Two upright guides, 116 mm apart, carry a moving figure up and down in a kitchen machine. Design one of them; 1,600 are needed a year for 800 machines.

Heights are from the floor plate's upper face.

- Foot: stands on the floor plate, 4 mm thick, over a 9 mm hole.
- Middle: passes a 5 mm plate with a 20.02 mm bore, its top at 258 mm.
- Head: meets the underside of a 5 mm cross plate at 588 mm, under another 9 mm hole.
- Two ball bushes for a 20 mm shaft run on it, 170 mm apart. The lower one's centre travels from 303 to 393 mm.
- Both bushes and a loose collar are slid on from above.
- The figure's overhang puts about 10 N m of bending on each guide, and its shaking about as much again sideways, by estimate.
- The air holds steam and flour.

Balls rolling on a shaft dent soft steel, so this is hardened and ground shafting, bought chromed to h6 against the steam. Its diameter comes with the bushes. The 20.02 mm bore takes it without any step, so I only saw it to 588 mm and work the ends.

Each end is tapped M8, 18 mm deep. Screws through the 9 mm holes pull the end faces flat against floor and cross plate, and nothing stands out beyond the shaft's diameter, so bushes and collar slide on freely. A 0.8 mm chamfer leads the bushes on without knocking out balls.

Bending is mild: the two moments, at right angles, make 14,000 N mm / 785 mm³ = 18 MPa. Stiffness matters more, because the shaft stands free above the middle plate and is held there only by the cross plate to its twin.

The part in CadQuery (millimetres):

```python
"""Pillar."""

import cadquery as cq

FOOT_H = 10
PAN_T = 4
PAN_Z = FOOT_H + PAN_T
SHAFT_LEAD = 0.8  # the chamfer that leads rods and pillars into their bushes
BLOCK_20 = (20, 21, 54, 50, 41, 35, 40, 40, 6)
LIFT = (-10, 80)
PILLAR_D = 20
WEB_BLOCKS_Z = (327, 497)
BRIDGE_Z = WEB_BLOCKS_Z[1] + BLOCK_20[3] / 2 + LIFT[1]
PITCH = {2.5: 0.45, 3: 0.5, 4: 0.7, 5: 0.8, 6: 1, 8: 1.25}
TAP_DRILL = {2.5: 2.05, 3: 2.5, 4: 3.3, 5: 4.2, 6: 5, 8: 6.8}


def tapped(size, depth):
    """Blind threads, drilled three pitches deeper."""
    drill = TAP_DRILL[size]
    drill_depth = depth + 3 * PITCH[size]
    return (
        cq.Workplane("XZ")
        .polyline([
            (0, 0),
            (size / 2, 0),
            (size / 2, depth),
            (drill / 2, depth),
            (drill / 2, drill_depth),
            (0, drill_depth + 0.3 * drill),  # the drill's point
        ])
        .close()
        .revolve(360, (0, 0, 0), (0, 1, 0))
    )


d = PILLAR_D
length = BRIDGE_Z - PAN_Z
size = 8

rod = cq.Workplane("XY").circle(d / 2).extrude(length)
rod = rod.faces("<Z or >Z").edges().chamfer(SHAFT_LEAD)

thread = tapped(size, 2 * size + 2)
rod = rod.cut(thread).cut(thread.mirror("XY", (0, 0, length / 2)))

result = rod
```
